An emergency stop button sits in the thin back panel of a robot's chest, and people hit it with up to 40 N. The panel needs stiffening from inside. Heights are from the panel's lower edge; widths from its middle.

- Panel: plywood, 3 mm thick, supported near its lower edge and by a rib whose underside is at 253.
- Button: at 198, in the middle, in a 22.3 mm hole. It clamps panels of 1 to 5 mm with a nut 29 mm across and 6 mm thick, tightened from inside.
- Two screw blocks start 58 mm either side of the middle and reach up to 22.
- A cable plug starts 80 mm to one side.
- The panel must still lift straight off.

Two a year, indoors.

Treat the panel as a strip held at both ends. The slap bends it by 40 × 198 × 55 / 253 = 1.7 N m at the button. A 70 mm strip of the 3 mm panel, less the button's hole, would see about 24 MPa. With another 3 mm of plywood glued on, the 6 mm section beside the nut sees about 8 MPa.

So the part is a 70 × 245 mm laser-cut strip with 5 mm corners. It runs from 5 mm above the panel's lower edge to 3 mm below the rib, nearly the whole span, yet it clears the rib, so the panel lifts straight off. Its width clears the screw blocks.

Together the two layers are 6 mm, too thick for the button. A 32 mm hole lets the nut pass and clamp the panel alone.

The model, in CadQuery:

```python
"""Back doubler. Heights are from the floor; the panel's lower edge lies at 707."""

import cadquery as cq

SKIN = 3
DOUBLER = (70, 712, 957)
STOP_Z = 905
STOP_NUT_ROOM = 32  # the button takes a panel of 1 to 5, so its nut passes the doubler and clamps the skin

# It carries a slap on the stop button to the shoulder rib and the waist
wide, foot, top = DOUBLER
doubler = (
    cq.Workplane("XY", origin=(0, (foot + top) / 2, 0))
    .rect(wide, top - foot)
    .extrude(SKIN)
    .edges("|Z")
    .fillet(5)
)
stop_hole = cq.Workplane("XY", origin=(0, STOP_Z, 0)).circle(STOP_NUT_ROOM / 2).extrude(SKIN)

result = doubler.cut(stop_hole)
```
